Between a waiter robot's shoulders and its head, guests should see a slim white neck and not the steel post and cables inside. The part stands on a 30 mm wide steel bar that crosses under its centre, passes through a 117 mm round neckline in the shoulder shell, some 15 to 35 mm above the bar, and ends under the head, whose flat underside is 67 mm above the bar and has an opening 113 mm wide and 94 mm deep. At front and back this flat ends 52 mm from the axis, and the head curves up from there. A 20 mm post runs up the middle and cables pass up to 46 mm from the axis; the head has its own support, so the part bears only a touch, and 200 are needed a year.

A round part with a big bore, at 200 a year and without load, doesn't justify a mould. It is turned from ABS tube, which paints to match the shells.

The outside is 116 mm, 0.5 mm clear of the neckline at front and back and wider than the head's opening, so nobody sees in at the top. At front and back the head's curve leaves a groove over the rim, about 2 mm high at the outside and closed 6 mm further in. The 100 mm bore clears the cables by 4 mm. The height is the full 67 mm between bar and head.

A straight tube would look like a pipe. From 23 to 65 mm up, the outside is therefore hollowed to 110 mm in a single arc, mostly above the neckline where it is seen. At the sides, where the neckline is highest, the hollow starts below it and widens the gap to about 3 mm; seen from above, the neck's full width underneath still fills the hole to within 0.5 mm. The wall is 8 mm at the rims and still 5 mm at the waist.

The flat lower end rests on the bar at two places, where it is bonded.

The model, in OpenSCAD:

```openscad
// Neck.

$fn = 192;

NECK_TOP = 1269;
NECK_R = 58;
NECK_WAIST_R = 55;
NECK_FLARE = 42;
NECK_BORE = 100;
CROSSBAR_TOP = 1202;
NECK_H = NECK_TOP - CROSSBAR_TOP;

// The waist is an arc, NECK_FLARE tall and waist_depth deep
waist_depth = NECK_R - NECK_WAIST_R;
waist_arc_r = (pow(NECK_FLARE / 2, 2) + pow(waist_depth, 2)) / (2 * waist_depth);
waist_angle = asin(NECK_FLARE / 2 / waist_arc_r);
waist_z = NECK_H - 2 - NECK_FLARE / 2;
waist_steps = 32;

module neck_profile() {
    polygon(concat(
        [
            [NECK_R, NECK_H],
            [NECK_BORE / 2, NECK_H],
            [NECK_BORE / 2, 0],
            [NECK_R, 0]
        ],
        [
            for (i = [0 : waist_steps])
                let (a = waist_angle * (2 * i / waist_steps - 1))
                [
                    NECK_WAIST_R + waist_arc_r * (1 - cos(a)),
                    waist_z + waist_arc_r * sin(a)
                ]
        ]
    ));
}

module neck() {
    rotate_extrude()
        neck_profile();
}

neck();
```
